A gas spring balances each link of a camera boom. Its lever about the link's pivot is 23 mm, and service staff must be able to trim that by 3 mm either way with a hand key, then lock it. Design the adjustable pivot for the spring's eye. Quantity is 600 a year.

Datum: the adjuster's axis, z = 0 in the middle of the bracket. Two aluminium ears hold it, from z = −14 to −6 and from 6 to 14. You choose their bores, up to 24 mm; the ears reach 15 mm round the axis. The eye sits between them, 11.4 mm wide, with a 16 mm bore. It has to be fitted with the ears already in place.

The spring pushes with up to 2,160 N, square to the direction of trim when the link is level; the push swings with the link, by up to about 60°, while the bracket stays upright. There is access from both outer sides but no room beyond z = 14 on the key's side. No lubrication, indoor use.

An eccentric does it in one piece: a 16 mm journal set 3 mm off the axis. A quarter turn either way moves the lever between 20 and 26 mm.

It must slide in from one side through ears and eye, so each step lies inside the next. The journal reaches 8 + 3 = 11 mm from the axis, within a 22.5 mm head; the 9.5 mm end stays within the journal's near side at 5 mm. All diameters run with 0.05 mm of play.

At full trim the spring turns the cam with up to 2,160 × 0.003 = 6.5 N m. An M6 screw in the small end draws the journal's shoulder against the ear. Only that face counts, at about 6 mm radius and a friction of 0.15: the washer's grip reaches the cam through the thread, which can unscrew. 5 kN would hold just 4.5 N m there, so the screw, class 8.8, is tightened to 10 N m while the key holds the cam. That gives about 8 kN and 7.2 N m. Friction in the two bores adds 0.15 × 1,080 × (0.01125 + 0.00475) = 2.6 N m, but the eye, turning on the journal as the link swings, can drag the cam round with as much: 0.15 × 2,160 × 0.008 = 2.6 N m. So the face alone must hold the 6.5 N m, and does so with a tenth to spare. The end stops 0.5 mm short of the ear's face, so the washer presses on the ear.

The key's 8 mm hexagon is broached into the head. Stainless 303 mills easily and needs only passivating.

The part in OpenSCAD (millimetres):

```openscad
// Balance cam. Carries the gas spring's eye. A quarter turn with a hexagon key
// either way sets the spring's lever between 20 and 26; the clamp screw then
// draws its shoulder against the ear.

$fn = 96;
eps = 0.01;

TONGUE_HALF = 14;
TONGUE_SLOT = 12;
CAM_THROW = 3;
CAM_D = 16;
CAM_HEAD_D = 22.5;
CAM_END_D = 9.5;
CAM_KEY = 8;
CAM_KEY_DEPTH = 6;
RUNNING = 0.05;

CAM_SHOULDER = -TONGUE_SLOT / 2;
CAM_END = 0.5 - TONGUE_HALF;
CAM_NECK = TONGUE_SLOT / 2 + 0.3;

CAM_CLAMP_THREAD = 6;
CAM_CLAMP_PITCH = 1;
CAM_CLAMP_DEPTH = 12;
CAM_KEY_HOLE_D = CAM_KEY + 0.2;
CAM_KEY_HOLE_DEPTH = CAM_KEY_DEPTH + 3;
CAM_KEY_POINT = 1.5;

module body() {
    translate([0, 0, CAM_END])
        cylinder(d = CAM_END_D - RUNNING, h = CAM_SHOULDER - CAM_END + eps);
    translate([-CAM_THROW, 0, CAM_SHOULDER])
        cylinder(d = CAM_D - RUNNING, h = CAM_NECK - CAM_SHOULDER + eps);
    translate([0, 0, CAM_NECK])
        cylinder(d = CAM_HEAD_D - RUNNING, h = TONGUE_HALF - CAM_NECK);
}

module key_socket() {
    translate([0, 0, TONGUE_HALF - CAM_KEY_DEPTH])
        cylinder(r = (CAM_KEY / 2 + 0.05) / cos(30), h = CAM_KEY_DEPTH + eps, $fn = 6);
}

// Blind tapped hole, with the drill that goes before the tap
module clamp_hole() {
    translate([0, 0, CAM_END - eps]) {
        cylinder(d = CAM_CLAMP_THREAD, h = CAM_CLAMP_DEPTH + eps);
        cylinder(d = CAM_CLAMP_THREAD - CAM_CLAMP_PITCH,
                 h = CAM_CLAMP_DEPTH + 3 * CAM_CLAMP_PITCH + eps);
    }
}

module key_hole() {
    bottom = TONGUE_HALF - CAM_KEY_HOLE_DEPTH;
    rotate_extrude()
        polygon([
            [0, bottom - CAM_KEY_POINT],  // the drill's point
            [CAM_KEY_HOLE_D / 2, bottom],
            [CAM_KEY_HOLE_D / 2, TONGUE_HALF + eps],
            [0, TONGUE_HALF + eps]
        ]);
}

difference() {
    body();
    key_socket();
    clamp_hole();
    key_hole();
}
```
